- Leads an 8 mm round cable out of a motor's plastic end cap, and keeps pull, push, twist and sharp bending away from the plug inside.
- Datum: the cap's outer face, z = 0, outward positive.
- The cap's wall is 2.4 mm thick, with a 10.4 mm round hole.
- Inside, two straight ribs stand 15 mm apart, one on each side of the hole, and are 2.5 mm high.
- A cable tie, 2.5 mm wide and rated at 80 N, will grip the cable inside the cap.
- The part is fitted from inside before the cable is threaded through.
- Indoor air up to 40 °C; the cable is handled at installation.
- 6,000 a year.

It has to squeeze through a hole and then lock, so it is moulded in chloroprene rubber round a core pin that leaves the 8 mm cable bore.

Each load has its own feature. A 15 mm square flange, 2.5 mm thick, bears on the wall from inside against pull. The same square lies between the cap's ribs and cannot twist. Outside, a 13.2 mm collar stops a push. It is 1.4 mm thick and coned on its outer side, so it can be worked through the 10.4 mm hole.

Behind the flange an 11 mm tail, 4 mm long, gives the 2.5 mm tie a seat. The tie squeezes it onto the cable by 0.3 mm on the radius.

The outer sleeve is 19.5 mm long and tapers from 11.4 to 10.6 mm. Five grooves at 3.2 mm pitch thin its wall to 0.9 mm, so the cable bends over a length instead of at the cap's edge.

CAD program (CadQuery, mm):

```python
"""Strain relief. A ribbed sleeve on the cable, buttoned into the end cap; z = 0 is the cap's outer face."""

import cadquery as cq

END_FLOOR = 2.4
CABLE_D = 8
RELIEF_L, RELIEF_D, RELIEF_TIP, RELIEF_NECK, RIBS, RIB_PITCH = 19.5, 11.4, 10.6, 10.4, 5, 3.2
RELIEF_COLLAR, COLLAR_T = 13.2, 1.4  # bears on the end cap when the cable is pushed
RELIEF_SQUARE = 15
RELIEF_FLANGE = 2.5
TAIL_D = 11
TAIL_L = 4


def turned(profile):
    """A body of revolution about z from (diameter, z) corners."""
    return (
        cq.Workplane("XZ")
        .polyline([(d / 2, z) for d, z in profile])
        .close()
        .revolve(360, (0, 0, 0), (0, 1, 0))
    )


flange = -END_FLOOR - RELIEF_FLANGE
relief = turned([(CABLE_D, flange - TAIL_L), (TAIL_D, flange - TAIL_L), (TAIL_D, -END_FLOOR), (RELIEF_NECK, -END_FLOOR), (RELIEF_NECK, 0), (RELIEF_COLLAR, 0),
                 (RELIEF_COLLAR, COLLAR_T / 2), (RELIEF_D, COLLAR_T), (RELIEF_TIP, RELIEF_L - 0.4), (RELIEF_TIP - 0.8, RELIEF_L), (CABLE_D, RELIEF_L)])
relief = relief.union(
    cq.Workplane("XY", origin=(0, 0, flange))
    .rect(RELIEF_SQUARE, RELIEF_SQUARE)
    .extrude(RELIEF_FLANGE)
    .edges("|Z")
    .fillet(1)
    .faces(">Z")
    .workplane()
    .hole(CABLE_D)
)

groove = turned([(9.8, -0.4), (12, -0.8), (12, 0.8), (9.8, 0.4)])
for k in range(RIBS):
    relief = relief.cut(groove.translate((0, 0, RIB_PITCH * (k + 0.9))))

result = relief
```
